A lift-out filter basket in a pool robot stands over a suction nozzle, and unfiltered water must not leak out between them. The nozzle's tube, 33.8 × 125.8 mm with 5.2 mm corners, slides up and down through a fixed collar whose flat top measures 39.6 × 131.6 mm outside. The basket ends in a skirt of almost the same outside size, with an edge 1.9 mm wide, which stops 2.8 mm above the collar and may rise another 0.2 mm before a snapped lid holds it down. The opening in which the basket hangs lets it sit about 3 mm off centre either way along the nozzle's long side, and up to 2 mm across it. The seal stays on the collar while the owner takes the basket out and puts it back, in chlorinated water. Yearly need: 40,000.

Only a light basket and its snapped lid press on this seal, so a solid rubber ring would hold the basket up. Closed-cell EPDM foam gives way easily and doesn't soak. I make it 4 mm thick: the skirt squeezes it to 2.8 mm, or 30%, and still 25% if the basket rises by 0.2 mm.

The ring is 42.6 × 134.6 mm outside and 34.8 × 126.8 mm inside. That leaves at least 0.5 mm round the sliding tube, so the foam doesn't drag on it. The strip is 3.9 mm wide, twice the skirt's edge, and reaches 0.5 mm beyond it inside and 1.5 mm outside. The outer 1.5 mm overhangs the collar, though, and can't seal with nothing under it; it only keeps the strip about as wide as it is thick, so that it is easy to cut and lay. A wider ring is therefore no help to a basket 3 mm off centre: one end of the skirt misses the foam by 0.6 mm, the other comes down 1.1 mm outside the collar, and water leaks. So I ask the basket's designer for guide ribs where it passes through its opening, which leave it no more than 0.5 mm of play each way. With 0.5 mm of play taken up both along and across, the skirt is 0.7 mm out at a corner. At least 1.9 - 0.7 = 1.2 mm of the skirt's edge then presses on foam with the collar under it, and still 1.9 - 1.4 = 0.5 mm if the opening itself also stands 0.5 mm out of line with the collar both ways. The seal depends on these ribs, and the basket doesn't have them yet.

It is a flat outline with one window, die-cut from sheet with an adhesive back that keeps it on the collar.

CAD program (CadQuery, mm):

```python
"""Basket gasket."""

import cadquery as cq

NOZZLE_TUBE = (33.8, 125.8, 5.2)
GASKET_T = 4


def grown(corners, by):
    """The outline moved outward, or inward if by is negative; its radii follow."""
    length, width, radius = corners
    return length + 2 * by, width + 2 * by, radius + by


def prism(corners, height):
    length, width, radius = corners
    return cq.Workplane("XY").rect(length, width).extrude(height).edges("|Z").fillet(radius)


outside, window = [grown(NOZZLE_TUBE, by) for by in (4.4, 0.5)]
gasket = prism(outside, GASKET_T).cut(prism(window, GASKET_T))

result = gasket
```
